- Keeps a pool robot's filter bag off its motor box, so that the felt facing the box still passes water.
- Datum: box centre in plan, heights above the floor.
- Box: 255 x 102 mm, underside at 61.2. A wider flange with screw bosses starts at about 138.
- Fixing: four posts under the box at (±60, ±28), ending at 53, for 3.5 x 9.5 mm screws from below.
- Also under the box: four bosses, 8 mm across, at (±102, ±31), ending at 54.2.
- Bag: felt, 1 mm thick, passing under the box at 46.5 and rising at 66.5 mm either side of the centre line.
- Load: felt pressed on with up to 0.1 bar when the bag is clogged.
- Water must leave freely behind the guard.
- Must not fray the felt. Chlorinated water, 35 °C.
- 5,000 a year.

The bag would otherwise be sucked flat onto the box, and that part of the felt would stop filtering. A perforated trough round the underside and both long sides holds it away. The posts set the floor 8 mm below the box, and the sides stand about 5 mm off it, so water can run behind.

The holes are 11 mm square at a pitch of 16 mm, which leaves 47% of the perforated area open. At 0.1 bar the felt presses into each hole with 0.01 N/mm² x 121 mm² = 1.2 N, which it can bridge.

The lower edges are rounded to a 14 mm radius, so the felt lies on a curve and not on a corner. The ends are open, since the bag does not press there. The sides stop at 133 mm, below the flange's bosses, and let water out over the top.

PP is tough, cheap and untroubled by chlorine. At 2.5 mm thick the trough is not stiff enough by its shape alone, so it has ribs and studs that lean on the box. It is moulded, with a slide on each side for the side holes.

With a clogged bag, 0.1 bar bears on the 64.5 mm of each side above the foot of its lowest holes, and without ribs nothing would hold the top edge. On every 16 mm of length this would bend a 5 mm strip with 0.01 x 16 x 64.5² / 2 = 333 N·mm. At the strip's 5.2 mm³ that is 64 N/mm², and PP yields at about 30. The sides would fold in against the box and shut the way out over the top.

So each side has eight upright ribs inside, about 5 mm deep, from the rounded lower edge to the top edge. They stand between the holes, every 32 mm from x = -112 to 112, and clear the box by 0.6 to 0.8 mm. Under load the side leans on the box and water runs between them. To leave the mould, they thin from 2.7 mm at the foot to 1 mm at the top.

Held at its foot and its top, a rib with its strip carries 0.01 x 32 x 64.5² / 8 = 166 N·mm. Halfway up the two have 20 mm³, so that is 8 N/mm². The strips along the side are worst where they stand out 26 mm past the last rib: 0.01 x 16 x 26² / 2 = 54 N·mm, or 10 N/mm².

Two studs on the floor at (0, ±28), 7.5 mm high, hold its middle off the box in the same way. Without them, and leaving out the sides' help, the 22 mm of plain floor beside the holes would span the 120 mm between two posts with 0.01 x 57 x 120² / 8 = 1026 N·mm. At 22.9 mm³ that is 45 N/mm²; a stud halfway brings it to a quarter, 11 N/mm². Toward the ends the floor comes to rest on the box's outer bosses, 1.2 mm above it. The 36 mm past them bend it with 0.01 x 57 x 36² / 2 = 369 N·mm, or 16 N/mm².

The part in CadQuery (millimetres):

```python
"""Motor guard. The perforated trough that keeps the bag off the motor box."""

import math
import cadquery as cq

DRAFT, LEAST_DRAFT = 1, 0.6
SIGNS = (1, -1)
CLEAR = {2.2: 2.5, 2.9: 3.3, 3.5: 4, 4: 4.5, 4.2: 4.7, 5: 5.5, 6: 6.6}
GUARD_Z, GUARD_HALF, GUARD_WALL, GUARD_BEND, GUARD_POST = (50.5, 133), (138, 59), 2.5, 14, (60, 28)
MESH_PITCH, MESH_HOLE = 16, 11
GUARD_RIBS, GUARD_RIB_FACE, GUARD_RIB_FOOT = (16, 48, 80, 112), 50.5, 2.7  # between the holes; where a rib's face begins, and its thickness there
GUARD_STUD, GUARD_STUD_Z = (2, 6), 60.5


def tan(degrees):
    return math.tan(math.radians(degrees))


def corners(x, y):
    return [(sx * x, sy * y) for sx in SIGNS for sy in SIGNS]


def guard_form(less):
    half, low = GUARD_HALF[1] - less, GUARD_Z[0] + less
    top = GUARD_Z[1] + (1 if less else 0)
    foot = half - (top - low) * tan(DRAFT)
    length = GUARD_HALF[0] + (30 if less else 0)
    return (
        cq.Workplane("YZ")
        .polyline([(-foot, low), (foot, low), (half, top), (-half, top)])
        .close()
        .extrude(length, both=True)
        .edges("|X")
        .edges("<Z")
        .fillet(GUARD_BEND - less)
    )


guard = guard_form(0).cut(guard_form(GUARD_WALL))

# Upright ribs and two studs, which lean on the box when a clogged bag presses
floor, mid_wall = GUARD_Z[0] + GUARD_WALL, guard_form(GUARD_WALL / 2)
ribs = (
    cq.Workplane("XY", origin=(0, 0, floor))
    .pushPoints([p for x in GUARD_RIBS for p in corners(x, GUARD_RIB_FACE + 4.5)])
    .rect(GUARD_RIB_FOOT, 9)
    .extrude(GUARD_Z[1] - floor, taper=LEAST_DRAFT)
    .intersect(mid_wall)
)
studs = (
    cq.Workplane("XY", origin=(0, 0, floor - 1))
    .pushPoints([(0, s * GUARD_POST[1]) for s in SIGNS])
    .rect(*GUARD_STUD)
    .extrude(GUARD_STUD_Z - floor + 1, taper=DRAFT)
)
guard = guard.union(ribs).union(studs)

side_mesh = (
    cq.Workplane("XZ", origin=(0, 0, 98))
    .rarray(MESH_PITCH, MESH_PITCH, 16, 4)
    .rect(MESH_HOLE, MESH_HOLE)
    .extrude(GUARD_HALF[1] + 1, both=True)
)
floor_mesh = (
    cq.Workplane("XY", origin=(0, 0, GUARD_Z[0]))
    .rarray(MESH_PITCH, MESH_PITCH, 16, 3)
    .rect(MESH_HOLE, MESH_HOLE)
    .extrude(GUARD_WALL)
)
post_holes = (
    cq.Workplane("XY", origin=(0, 0, GUARD_Z[0]))
    .pushPoints(corners(*GUARD_POST))
    .circle(CLEAR[3.5] / 2)
    .extrude(GUARD_WALL)
)

result = guard.cut(side_mesh).cut(floor_mesh).cut(post_holes)
```
